This part carries one drive wheel of a driverless vehicle and is fixed to two upright 16 mm rods, which slide up and down with it, 65 mm before and behind the wheel's axis. Measured outboard from the face of a planetary reducer (60 mm square, 50 mm pilot 3 mm high, four M5 threads on a 70 mm circle), the rods stand at 25 mm, the wheel's centre at 78 mm and the axle's flange at 54 mm; between them go two 47 × 12 mm ball bearings and two 10 mm spacers, one against the reducer and one between the bearings, while a 30 mm spring round each rod presses down 40 mm above the axis and an M8 stop rod stands 31 mm to one side. The wheel brings 750 N upward and 375 N sideways at the floor, 75 mm below the axis, in dust, and a rubber buffer waits 59 mm above the axis at mid-travel; 300 a year.

Bearings, reducer pilot and rods must all sit true to one another, which points to one block of aluminium 6061-T6, milled. It is 50 mm thick.

The 47 mm bore is open toward the reducer and ends at a 3 mm lip with a 42 mm opening, so bearings and spacers load from one side and the reducer's pilot closes the stack. The reducer's screws enter from the wheel's side, with their heads sunk 7 mm.

Two ears reach out to ±85 mm for the rods. Each rod sits in a 16 mm bore below a 4 mm spring pocket, which leaves 26 mm of grip, and an M8 screw pulls it down from beneath. In a skid the rods take (375 × 119 + 750 × 53) / 2, about 42 N m each. Over that grip this is 6 × 42,000 / (16 × 26²) = 23 MPa, which the aluminium bears easily.

The top lies 44 mm above the axis, 15 mm under the buffer. The ears' inner corners are rounded at 9 mm.

The part in CadQuery (millimetres):

```python
"""Axle housing. The wheel's axis is the z axis, the reducer's face lies on z = 0, the wheel is at +z and y is up."""

import math
import cadquery as cq

HOUSING_T = 50
HOUSING_W = 80
HOUSING_LOW = 40
HOUSING_HIGH = 44
HOUSING_EAR = 85
HOUSING_EAR_Z = 4
HOUSING_LIP, HOUSING_LIP_D, HOUSING_CORNER, HOUSING_ROOT = 3, 42, 6, 9
MAIN_BEARING = (25, 47, 12, 32)  # 6005: bore, outside, width, inner ring's shoulder
FLANGE_PCD = 70
FLANGE_PILOT = 50
PILOT_H = 3
ROD_Y = 65
ROD_D = 16
ROD_SEAT = 30
SPRING_D = 30
SPRING_POCKET = 4
LIFT_Y = 31
LIFT_TAP = 12
PITCH = {3: 0.5, 4: 0.7, 5: 0.8, 6: 1, 8: 1.25}
CLEAR = {3: 3.4, 4: 4.5, 5: 5.5, 6: 6.6, 8: 9}
ENDS = (-1, 1)  # front, rear


def circle_of(pcd, count, start=45):
    return [(pcd / 2 * math.cos(math.radians(start + 360 * k / count)), pcd / 2 * math.sin(math.radians(start + 360 * k / count))) for k in range(count)]


def turned(plane, points):
    """A closed profile turned about the plane's vertical axis."""
    return cq.Workplane(plane).polyline(points).close().revolve(360, (0, 0), (0, 1))


def blind_tap(d, deep):
    """The room of a blind thread below y = 0, with its tap drill going two pitches deeper."""
    core, end = (d - PITCH[d]) / 2, deep + 2 * PITCH[d]
    return turned("XY", [(0, 0), (0, -end - 0.6 * core), (core, -end), (core, -deep), (d / 2, -deep), (d / 2, 0)])


def housing_block():
    half = [(HOUSING_W / 2, -HOUSING_LOW), (HOUSING_W / 2, HOUSING_EAR_Z), (HOUSING_EAR, HOUSING_EAR_Z), (HOUSING_EAR, HOUSING_HIGH)]
    block = cq.Workplane("XY").polyline(half + [(-x, y) for x, y in half[::-1]]).close().extrude(HOUSING_T)
    roots = cq.selectors.BoxSelector(
        (-HOUSING_W / 2 - 1, HOUSING_EAR_Z - 1, 0), (HOUSING_W / 2 + 1, HOUSING_EAR_Z + 1, HOUSING_T)
    )
    block = block.edges("|Z and (>Y or <Y or >X or <X)").fillet(HOUSING_CORNER)
    return block.edges("|Z").edges(roots).fillet(HOUSING_ROOT)


REDUCER_SCREW_SINK = 7

pilot_r, bearing_r, lip_r = FLANGE_PILOT / 2, MAIN_BEARING[1] / 2, HOUSING_LIP_D / 2
main_bore = turned("XZ", [
    (0, 0),
    (pilot_r + 0.5, 0),
    (pilot_r, 0.5),
    (pilot_r, PILOT_H),
    (bearing_r + 0.5, PILOT_H),
    (bearing_r, PILOT_H + 0.5),
    (bearing_r, HOUSING_T - HOUSING_LIP),
    (lip_r, HOUSING_T - HOUSING_LIP),
    (lip_r, HOUSING_T),
    (0, HOUSING_T),
])

# spring pocket, rod seat and screw hole, below y = 0
rod_bore = turned("XY", [
    (0, 0),
    (SPRING_D / 2 + 0.5, 0),
    (SPRING_D / 2 + 0.5, -SPRING_POCKET),
    (ROD_D / 2 + 0.5, -SPRING_POCKET),
    (ROD_D / 2, -SPRING_POCKET - 0.5),
    (ROD_D / 2, -ROD_SEAT),
    (CLEAR[8] / 2, -ROD_SEAT),
    (CLEAR[8] / 2, -HOUSING_HIGH),
    (0, -HOUSING_HIGH),
])

housing = (
    housing_block()
    .cut(main_bore)
    .copyWorkplane(cq.Workplane("XY", origin=(0, 0, HOUSING_T)))
    .pushPoints(circle_of(FLANGE_PCD, 4))
    .cboreHole(CLEAR[5], 10, REDUCER_SCREW_SINK)
)
for e in ENDS:
    housing = housing.cut(rod_bore.translate((e * ROD_Y, HOUSING_HIGH, HOUSING_T / 2)))
housing = housing.cut(blind_tap(8, LIFT_TAP).translate((LIFT_Y, HOUSING_HIGH, HOUSING_T / 2)))

result = housing
```
